- Ties the column of a pipetting machine together at the top, and holds the lift's ball screw and motor. 150 a year.
- Datum: x from the middle, y backwards from the head's axis; mm.
- Column below: M5 threads at x ±61, y 82 and 122, and x ±25, y 142.
- Screw bearing, from below: axis y 88, flange 42 square, M4 screws 29.7 apart. Its lock nut, 18.5 across corners, stands 7 above the flange.
- Motor, from below: axis y 182.5, boss 38.1, M5 holes 47.14 apart, 1.1 kg. The belt runs above, and is tensioned by shifting the motor 4 either way.
- Column shell: inside x ±67.5, y 63.5 to 228.5, rear corners 23.5 in radius. Two M3 screws come through its back at x ±30.
- Load: while tips are pressed on, the screw pushes up with as much as 1,300 N.

The screw's thrust ends here. The bearing's flange lies under the plate, so pressing on tips pushes it against solid metal, and its four M4 screws don't carry that force.

Taken as a beam across the two rows of rib screws, the plate sees 1,300 x 122 / 4 = 40 N m. At the middle 69 mm of width is left between front edge and motor slot, bearing hole deducted. With 10 mm of thickness the average stress is 34 MPa.

I mill it from 10 mm aluminium plate and anodise it. Bearing hole and motor slots are cut from one zero, so screw and motor stay in line.

- The 26 mm hole clears the lock nut.
- The motor's boss slides in a slot 38.5 mm wide, which guides it straight back while the belt is tensioned. Four 5.5 mm slots take its screws.
- The outline follows the shell with 0.3 mm of play at front and sides. The rear edge touches the shell and has the threads for its two screws.

The model, in CadQuery:

```python
"""Top plate."""

from math import sqrt
import cadquery as cq


def grid(xs, ys):
    return [(x, y) for y in ys for x in xs]


def row(count, pitch, middle=0):
    return [middle + (k - (count - 1) / 2) * pitch for k in range(count)]


def square(side, x=0, y=0):
    return grid(row(2, side, x), row(2, side, y))


CLEAR = {2.5: 2.9, 3: 3.4, 4: 4.5, 5: 5.5}
TAPPED = {2.5: 8, 3: 10, 4: 12, 5: 17}  # depth of blind holes
SHEET = 1.5
SEAM = 0.3
NEMA23 = (56.4, 47.14, 1.6, 38.1)
COLUMN_W = 138
COLUMN_FRONT = 62
COLUMN_BACK = 230
COLUMN_R = 25
INSIDE_BACK = COLUMN_BACK - SHEET
PLATE_T = 10
UPRIGHT_T = 12
UPRIGHT_W = 112
UPRIGHT_Y = 136
RIB_END_YS, UPRIGHT_END_XS, RIB_XS = (82, 122), row(2, 50), row(2, UPRIGHT_W + PLATE_T)
FRAME_BOLTS = grid(RIB_XS, RIB_END_YS) + grid(UPRIGHT_END_XS, [UPRIGHT_Y + UPRIGHT_T / 2])
COVER_XS = row(2, 60)
SCREW_Y = 88
BELT_CENTRES = 94.5
TENSION = 8
LIFT_MOTOR_Y = SCREW_Y + BELT_CENTRES
LIFT_MOTOR_BOLTS = square(NEMA23[1], 0, LIFT_MOTOR_Y)
SUPPORT_PITCH = 42 / sqrt(2)

width = COLUMN_W - 2 * (SHEET + SEAM)
front = COLUMN_FRONT + SHEET + SEAM
pilot = NEMA23[3] + 0.4

plate = (
    cq.Workplane("XY", origin=(0, front, 0))
    .box(width, INSIDE_BACK - front, PLATE_T, centered=(True, False, False))
    .edges("|Z").edges(">Y").fillet(COLUMN_R - SHEET)
)

# the motor slides back to tension the belt
plate = (
    plate.faces(">Z").workplane(origin=(0, 0, PLATE_T))
    .pushPoints(LIFT_MOTOR_BOLTS).slot2D(TENSION + CLEAR[5], CLEAR[5], 90).cutThruAll()
    .faces(">Z").workplane(origin=(0, 0, PLATE_T))
    .pushPoints([(0, LIFT_MOTOR_Y)]).slot2D(TENSION + pilot, pilot, 90).cutThruAll()
)

plate = (
    plate.faces(">Z").workplane(origin=(0, 0, PLATE_T))
    .pushPoints([(0, SCREW_Y)]).hole(26)
    .faces(">Z").workplane(origin=(0, 0, PLATE_T))
    .pushPoints(square(SUPPORT_PITCH, 0, SCREW_Y)).hole(4)
    .faces(">Z").workplane(origin=(0, 0, PLATE_T))
    .pushPoints(FRAME_BOLTS).hole(CLEAR[5])
    .faces(">Y").workplane(origin=(0, INSIDE_BACK, PLATE_T / 2))
    .pushPoints([(x, 0) for x in COVER_XS]).hole(3, TAPPED[3])
)

result = plate
```
